- The nose of a floor robot rests on a swivelling roller. This part holds the roller, and also lifts the nose on to sills and rug edges up to 8 mm high, met while driving forward.
- Datum: the swivel axis and the floor.
- Roller: 22 mm in diameter, 14 mm wide, on a 3 mm steel pin 20 mm long. It must trail by itself.
- Swivel stem: steel, 5.9 mm, its foot 25 mm above the floor.
- The bush round the stem has its lower face 32.5 mm up and takes the thrust.
- The part turns freely in a round well of 44 mm, which begins 12 mm above the floor and has its roof at 33 mm.
- Load: 8 N in use, 110 N when someone leans on the nose.
- Dust and hair; 60,000 a year.

Acetal slides easily over a sill and against the bush, and is stiff enough to grip the stem. So one moulding is fork, ramp and thrust face.

The roller trails by 10 mm. With its 11 mm radius it sweeps 21 mm, which leaves 1 mm in the well. The front is a cone of the same radius, rising at 35 degrees from 3 to 12.5 mm above the floor, so an 8 mm edge always meets the slope.

The roller runs in a tunnel with 0.5 mm on each side, between cheeks 2.4 mm thick. The pin is pressed into 2.9 mm holes. The tunnel is cored from below and the bowl behind the cone from above, which keeps the walls even.

The stem is pressed 7.5 mm deep into a 5.84 mm hole. At 110 N the trail gives 1,100 N mm, and about 1,100 / (5.9 x 7.5² / 6) = 20 MPa on the hole's wall, which acetal bears.

CAD program (FreeCAD, mm):

```python
"""Caster fork."""

import math
import FreeCAD as App
import Part
from FreeCAD import Vector

THIN = 2
DRAFT = 0.6
BUSH_L = 4
CASTER_TRAIL = 10
CASTER_R = 11
CASTER_ROOF = 33
CASTER_TOP = 53
CASTER_BORE = 2.9
STEM_D = 5.9
SKID = (7.5, 3), (21, 12.5)  # radius and height of the fork's cone of 35 degrees, which lifts the nose on to a sill
CASTER_BUSHES = CASTER_ROOF - 0.5, CASTER_TOP - BUSH_L  # the lower one stands proud and takes the thrust


def lean(height, angle=DRAFT):
    return height * math.tan(math.radians(angle))


def block(x0, x1, y0, y1, z0, z1):
    """The rectangle at z0, extruded to z1 and narrowing by the draft angle."""
    d = lean(abs(z1 - z0))
    low, high = (x0, x1, y0, y1), (x0 + d, x1 - d, y0 + d, y1 - d)
    if z1 < z0:
        low, high, z0, z1 = high, low, z1, z0
    # a wedge tapers along y, so it is made lying down and then stood up
    wedge = Part.makeWedge(low[0], z0, -low[3], -high[3], high[0],
                           low[1], z1, -low[2], -high[2], high[1])
    wedge.rotate(Vector(0, 0, 0), Vector(1, 0, 0), 90)
    return wedge


def turned(*profile):
    """A profile of (radius, z) revolved about a vertical axis."""
    cones = [Part.makeCone(ra, rb, zb - za, Vector(0, 0, za))
             for (ra, za), (rb, zb) in zip(profile, profile[1:])]
    return cones[0].multiFuse(cones[1:]).removeSplitter()


def post(d, z0, z1):
    """Diameter d at z0, narrowing toward z1."""
    return Part.makeCone(d / 2, d / 2 - lean(z1 - z0), z1 - z0, Vector(0, 0, z0))


def make_caster_fork():
    """A tunnel for the roller, cored from below, and ahead of it a bowl, cored from above."""
    (r0, z0), (r1, z1), roof, nose = *SKID, 2 * CASTER_R + 1.6, CASTER_R - CASTER_TRAIL + 1.2
    top = roof + THIN
    fork = turned(*SKID, (r1 - 0.2, top))
    tunnel = [block(-CASTER_TRAIL - 5, nose + THIN, -9.9, 9.9, z1, z) for z in (z0, top)]
    front = [block(-4, r1 + 1, -r1 - 1, r1 + 1, z1, z) for z in (z0, top)]
    outline = tunnel[0].multiFuse(tunnel[1:] + front).removeSplitter()
    fork = fork.common(outline).removeSplitter()

    bowl = turned((r0 - 0.6, z0 + THIN), (r1 - 2.4, z1 + 0.8), (r1 - 2.2, top))
    bowl = bowl.common(block(-1.8, r1, -r1, r1, top, z0))
    bowl = bowl.cut(block(-9, nose + THIN + 0.1, -10, 10, z0, top))
    fork = fork.cut(bowl).removeSplitter()

    fork = fork.fuse(post(11, z0 + 1, CASTER_BUSHES[0])).removeSplitter()
    fork = fork.cut(block(-r1 - 1, nose, -7.5, 7.5, z0, roof))
    fork = fork.cut(Part.makeCylinder((STEM_D - 0.06) / 2, CASTER_ROOF - STEM_Z[0], Vector(0, 0, STEM_Z[0])))
    fork = fork.cut(Part.makeCylinder(CASTER_BORE / 2, 2 * r1, Vector(-CASTER_TRAIL, -r1, CASTER_R), Vector(0, 1, 0)))
    return fork.removeSplitter()


STEM_Z = (25, CASTER_TOP + 3)

result = make_caster_fork()
Part.show(result)
```
